- Four brackets hold the dead front, the inner steel cover of a panelboard, in front of the live parts, and earth it.
- Datum: the cabinet's centreline, and the front face of the rail that carries the bracket.
- Rail: flange 2 mm thick, edge 97.5 mm out, cut back to 99 mm over at least 17 mm of length. A thread-cutting M5 screw passes through it from the front, 106 mm out.
- Dead front: its back is 83.5 mm in front of the datum; M4 screw 85.5 mm out. It is painted; a toothed washer under each M4 screw's head bites through to the steel. It weighs 2.1 kg, so each bracket carries 2.1 × 9.81 / 4 = 5.2 N downward.
- A feeder cable 16.3 mm across runs down past one bracket, centred 87 mm out and 21 mm in front of the datum.
- The dead front comes off for every breaker change.
- Indoors; 48,000 a year.

The bracket bridges 83.5 mm between rail and cover, and has to keep out of the cable's way.

It is a strip of 1.5 mm galvanised steel, 16 mm wide, made in a progressive die with two folds. The cover's paint insulates, so the earth path runs through the toothed washer and the M4 screw into the bracket's thread; at the foot, bare zinc lies against the rail.

**Upright:** it stands at the rail's edge, its inner face 96 mm out. The cable reaches 87 + 8.15 = 95.15 mm, which leaves 0.85 mm.

**Foot:** it lies behind the flange, so the screw draws it against the rail from the front.

**Threads:** the sheet alone would hold about two turns. Drawn collars lengthen both holes to 2.9 mm: 3.6 turns of M5 at the foot, cut by its screw, and 4.1 turns of M4 at the top, tapped in the die because that screw is removed again and again.

**Strength:** the weight bends the strip across its 16 mm width: 5.2 × 86 / (1.5 × 16² / 6) = 7 MPa.

The part in OpenSCAD (millimetres):

```openscad
// Bracket. Its foot lies under the rail's flange. A drawn collar at each end gives over three threads to the screws that earth the dead front.

$fn = 96;

SIDES = [-1, 1];
M4 = 4;
M5_PILOT = 4.2;
SHEET = 1.5;
RAIL_THICK = 2;
RAIL_INNER = 97.5;
RAIL_SCREW_X = 106;
RAIL_DEPTH = 31.5;
BRACKET_WIDTH = 16;
BRACKET_TOE = 6;
BRACKET_CORNER = 3;
BRACKET_COLLAR = 1.4;
BRACKET_SOLE = RAIL_THICK + SHEET;
DEAD_FRONT_DEPTH = 115;
DEAD_FRONT_SCREW_X = 85.5;

BRACKET_RISE = DEAD_FRONT_DEPTH - RAIL_DEPTH;
FOOT_END = RAIL_SCREW_X + BRACKET_TOE;
TOP_END = DEAD_FRONT_SCREW_X - BRACKET_TOE;

// The inside radius of every bend is SHEET, the outside radius twice that.
FOOT_BEND = [RAIL_INNER + SHEET, 2 * SHEET - BRACKET_SOLE];
TOP_BEND = [RAIL_INNER - 2 * SHEET, BRACKET_RISE - 2 * SHEET];

eps = 0.01;

function arc(centre, r, from, to, steps = $fn / 4) =
    [for (i = [0 : steps])
        let (a = from + (to - from) * i / steps)
        centre + r * [cos(a), sin(a)]];

// Section of the folded sheet, x across and z up.
module strip() {
    polygon(concat(
        [[FOOT_END, -BRACKET_SOLE]],
        arc(FOOT_BEND, 2 * SHEET, 270, 180),
        arc(TOP_BEND, SHEET, 0, 90),
        [[TOP_END, BRACKET_RISE - SHEET], [TOP_END, BRACKET_RISE]],
        arc(TOP_BEND, 2 * SHEET, 90, 0),
        arc(FOOT_BEND, SHEET, 180, 270),
        [[FOOT_END, SHEET - BRACKET_SOLE]]
    ));
}

module corner_cut(side) {
    y = BRACKET_WIDTH / 2;
    translate([TOP_END, 0, BRACKET_RISE - SHEET - eps])
        linear_extrude(SHEET + 2 * eps)
            polygon([
                [-eps, side * (y - BRACKET_CORNER - eps)],
                [-eps, side * (y + eps)],
                [BRACKET_CORNER + eps, side * (y + eps)]
            ]);
}

// Collar below a sheet whose upper face is at z = top.
module collar(x, top, d) {
    translate([x, 0, top - SHEET - BRACKET_COLLAR])
        cylinder(d = d + SHEET, h = SHEET + BRACKET_COLLAR);
}

module pierce(x, top, d) {
    translate([x, 0, top - SHEET - BRACKET_COLLAR - eps])
        cylinder(d = d, h = SHEET + BRACKET_COLLAR + 2 * eps);
}

difference() {
    union() {
        rotate([90, 0, 0])
            linear_extrude(BRACKET_WIDTH, center = true)
                strip();
        collar(RAIL_SCREW_X, SHEET - BRACKET_SOLE, M5_PILOT);
        collar(DEAD_FRONT_SCREW_X, BRACKET_RISE, M4);
    }
    for (side = SIDES)
        corner_cut(side);
    pierce(RAIL_SCREW_X, SHEET - BRACKET_SOLE, M5_PILOT);
    pierce(DEAD_FRONT_SCREW_X, BRACKET_RISE, M4);
}
```
